The rod of a tilt actuator is pinned between a large side plate and a smaller inner cheek. Please design the cheek.

Datum is the 12 mm rod pin, with y toward the glass and z up. Three M12 bolts, with spacers, join the cheek to the side plate at (43, 13), (99, 40) and (155, 66). A control panel's sheet flange also lies on the cheek's inner face, under the last two bolts.

The actuator gives 6.8 kN, shared by the two cheeks. It pushes or pulls along its rod, which points up from the pin when the head is upright and swings to -y as the head tilts by 90°. There, with the rod drawn in, the actuator's tube stops 38 mm from the pin. The tube is wider than the gap between the cheeks, so nothing may reach it. Weather-exposed; two per lifter, 80 a year.

The cheek takes 3.4 kN at one end and passes it to three bolts nearly in a row, so it becomes a short bar that wraps the four holes. I cut it by laser from 12 mm S355 and drill it in a jig. Paint keeps the weather off; the pin's hole is masked, to keep its fit.

Round the pin the radius is 19. That leaves 13 mm of steel beside the reamed 12 mm hole and 19 mm to the actuator's tube. The pin bears with 3,400 / (12 x 12) = 24 MPa.

Round the bolts the radius is 20, with 13 mm holes. The first bolt sees the most bending: 3.4 kN x 45 mm = 153 N m. Over a section at least 40 high, less the hole, that is at most 50 MPa.

It is flat and the same on both faces, so one piece fits either side of the lifter.

The part in OpenSCAD (millimetres):

```openscad
// Ear, the inner cheek. Here x runs toward the glass and y up, and the rod pin lies at TILT_ROD, not at the origin.

$fn = 96;

PLATE = 12; // thickness of the cheek
ACTUATOR_PIN = 12;
TILT_ROD = [-123, -207];
EAR_BOLTS = [[-80, -194], [-24, -167], [32, -141]];
CLEAR = 13; // M12
eps = 0.01;

// Holes from the top face of a plate.
module down(points, d, top) {
    for (p = points)
        translate([p.x, p.y, -eps])
            cylinder(d = d, h = top + 2 * eps);
}

// The outline that wraps these [x, y, radius].
module belt(circles) {
    hull()
        for (c = circles)
            translate([c.x, c.y])
                circle(r = c.z);
}

difference() {
    linear_extrude(PLATE)
        belt([
            [TILT_ROD.x, TILT_ROD.y, 19],
            [EAR_BOLTS[0].x, EAR_BOLTS[0].y, 20],
            [EAR_BOLTS[2].x, EAR_BOLTS[2].y, 20]
        ]);
    down([TILT_ROD], ACTUATOR_PIN, PLATE);
    down(EAR_BOLTS, CLEAR, PLATE);
}
```
